On the front deck of a toy rover stands a small bracket in which the camera mast tilts. Datum: deck surface z 0, mast centre x 0, y 0, front toward -y, in mm.

1. The mast's axis is along x at z 8.2. Its foot is 8 wide and clips on a round bar with a 3.8 seat, to be spread by 0.2. The foot's back corner sweeps 4.5 from the axis as the mast tilts 105° forward and 92° back. Just above the foot the mast's post is 4 across.
2. The deck has pegs, 2.2 across and 1.8 high, at x ±10.2, y 0, and a 4.8 hole at y -4.4.
3. One 2.2 x 6.5 thread-forming screw, driven from below, holds both this bracket and a piece under the deck. Its head seats at z -5.35, and the piece's floor lies at z -4.15.
4. A child pushes the mast on forward with up to 30 N.
5. 100,000 a year; sun, 60 °C.

I mould bar, cheeks and base as one ABS piece, so the hinge needs no separate pin. The 4 mm bar spans 8.3 mm between two round cheeks, 0.15 mm clear of the foot on each side. At 30 N it bends by 30 x 8.3 / 8 = 31 N·mm, or 5 MPa.

A window runs through the base under the bar. The mould's core comes up through it to form the bar's lower half, and the foot's back corner swings into it. At 105° forward the post passes over the base's front edge, which lies 6.73 mm ahead of the axis and 4.2 mm below it, with 4.2 x cos 15° - 6.73 x sin 15° - 2 = 0.3 mm to spare.

Ears at both sides have 2.35 mm sockets for the deck's pegs, which stop the base from turning. A 4.5 mm spigot goes down through the deck to z -4.0, with a 1.8 mm pilot hole 6 mm deep. It ends 0.15 mm above the lower piece's floor, so the screw clamps both pieces on the deck and not on each other. Two small studs in front are ornament.

The part in build123d (millimetres):

```python
"""Mast base."""

import functools
import math
from build123d import *

DRAFT = 0.7
LEAD_IN, FLOAT = 0.3, 0.15  # chamfers that guide a piece in; play to each side of what turns or slides, round a peg, and under a catch
SCREW_PILOT = 1.8
SCREW_DEPTH = 6  # of a pilot hole: 2 d of thread, the lead-in and room under the tip
DECK_Z = 54.8
MAST_Z = 63
FOOT_W = 8
MAST_BAR_D = 4
BASE_X, BASE_Y, BASE_H, CHEEK_T, CHEEK_R = 7.3, 4.4, 4.2, 1.6, 4.2
BASE_STUD_X, BASE_TAIL = 6, 1.4
BASE_PEG_X, BASE_EAR_W, BASE_EAR_H, PEG_D, PEG_L = 10.2, 4.4, 3, 2.2, 1.8
SPIGOT_Y, SPIGOT_D, SPIGOT_Z = -4.4, 4.5, 50.8  # one screw draws the base and the piece below against the deck
TOP = Plane.XY
SIDE = Plane.YZ
CUT, KEEP = Mode.SUBTRACT, Mode.INTERSECT


def outline(points, r=0.0):
    with BuildSketch() as sketch:
        area = sum(a[0] * b[1] - a[1] * b[0] for a, b in zip(points, [*points[1:], points[0]]))
        Polygon(*(points if area > 0 else points[::-1]), align=None)
        if r:
            fillet(sketch.vertices(), r)
    return sketch.sketch


def rect(u0, u1, v0, v1, r=0.0):
    return outline([(u0, v0), (u1, v0), (u1, v1), (u0, v1)], r)


def centred(u, v, width, height, r=0.0):
    return rect(u - width / 2, u + width / 2, v - height / 2, v + height / 2, r)


def disc(u, v, d):
    with BuildSketch() as sketch:
        with Locations((u, v)):
            Circle(d / 2)
    return sketch.sketch


def hexagon(u, v, flats):
    with BuildSketch() as sketch:
        with Locations((u, v)):
            RegularPolygon(flats / 2, 6, major_radius=False)
    return sketch.sketch


def arch(u, v, r, foot):
    """Round about (u, v), with straight sides that run to the height foot."""
    way = math.copysign(r, v - foot)
    with BuildSketch() as sketch:
        with BuildLine():
            ThreePointArc((u + way, v), (u, v + way), (u - way, v))
            Polyline((u - way, v), (u - way, foot), (u + way, foot), (u + way, v))
        make_face()
    return sketch.sketch


def prism(sketch, plane, start, end, taper=0.0):
    """The sketch extruded from start to end; it narrows toward end by taper degrees."""
    base = plane.offset(start)
    with BuildPart(mode=Mode.PRIVATE) as body:
        extrude(base * sketch, amount=end - start, dir=plane.z_dir)
        if taper:
            walls = [face for face in body.faces() if abs(face.normal_at().dot(plane.z_dir)) < 0.5]
            draft(walls, base, taper if end > start else -taper)
    return body.part


def pad(sketch, plane, start, end, taper=0.0, mode=Mode.ADD):
    add(prism(sketch, plane, start, end, taper), mode=mode)


def pocket(sketch, plane, start, end, taper=0.0):
    pad(sketch, plane, start, end, taper, CUT)


def rod(a, b, d, tip_d=None):
    a, b = Vector(a), Vector(b)
    base = Plane(a, z_dir=b - a)
    return Solid.make_cone(d / 2, tip_d / 2, (b - a).length, base) if tip_d else Solid.make_cylinder(d / 2, (b - a).length, base)


def pilot(u, v, start, way, depth=SCREW_DEPTH):
    """An upright hole for a screw to form its thread in, with a lead-in."""
    pocket(disc(u, v, SCREW_PILOT), TOP, start, start + way * depth, 0.5)
    pocket(disc(u, v, SCREW_PILOT + 2 * LEAD_IN), TOP, start, start + way * 2 * LEAD_IN, 30)


@functools.cache
def make_mast_base():
    axis_z, inner = MAST_Z - DECK_Z, FOOT_W / 2 + FLOAT
    with BuildPart() as base:
        pad(rect(-BASE_X, BASE_X, -BASE_Y, BASE_Y, 0.8), TOP, 0, BASE_H, 1)
        pad(rect(-3, 3, SPIGOT_Y - SPIGOT_D / 2 - FLOAT, 0, 0.5), TOP, 0, BASE_H - 0.2, 1)
        pad(rect(-5.5, 5.5, 0, BASE_Y + BASE_TAIL, 0.5), TOP, 0, BASE_H - 0.2, 1)
        for side in (1, -1):
            pad(hexagon(side * BASE_PEG_X, 0, BASE_EAR_W) + rect(side * (BASE_X - 1), side * BASE_PEG_X, -BASE_EAR_W / 2, BASE_EAR_W / 2), TOP, 0, BASE_EAR_H)
            pocket(disc(side * BASE_PEG_X, 0, PEG_D + FLOAT), TOP, 0, PEG_L + 0.2)
            pad(disc(side * BASE_STUD_X, -BASE_Y - 0.1, 3), TOP, 0, 2)
            pad(disc(side * BASE_STUD_X, -BASE_Y - 0.1, 2.1), TOP, 2, 3.7)
            with BuildPart():
                pad(arch(0, axis_z, CHEEK_R, BASE_H), SIDE, side * (inner - 1), side * (inner + 3))
                pad(rect(side * (inner - 0.05), side * (inner + CHEEK_T + 0.1), -CHEEK_R, CHEEK_R), TOP, BASE_H, axis_z + CHEEK_R + 1, DRAFT, KEEP)
        # the bar, with a window under it; the spigot that takes the screw
        pocket(centred(0, 0, 2 * inner, MAST_BAR_D + 2 * FLOAT), TOP, 0, BASE_H, DRAFT)
        add(rod((-inner - 0.5, 0, axis_z), (inner + 0.5, 0, axis_z), MAST_BAR_D))
        pad(disc(0, SPIGOT_Y, SPIGOT_D), TOP, 0, SPIGOT_Z - DECK_Z, 0.5)
        pilot(0, SPIGOT_Y, SPIGOT_Z - DECK_Z, 1)
    return base.part


result = make_mast_base()
```
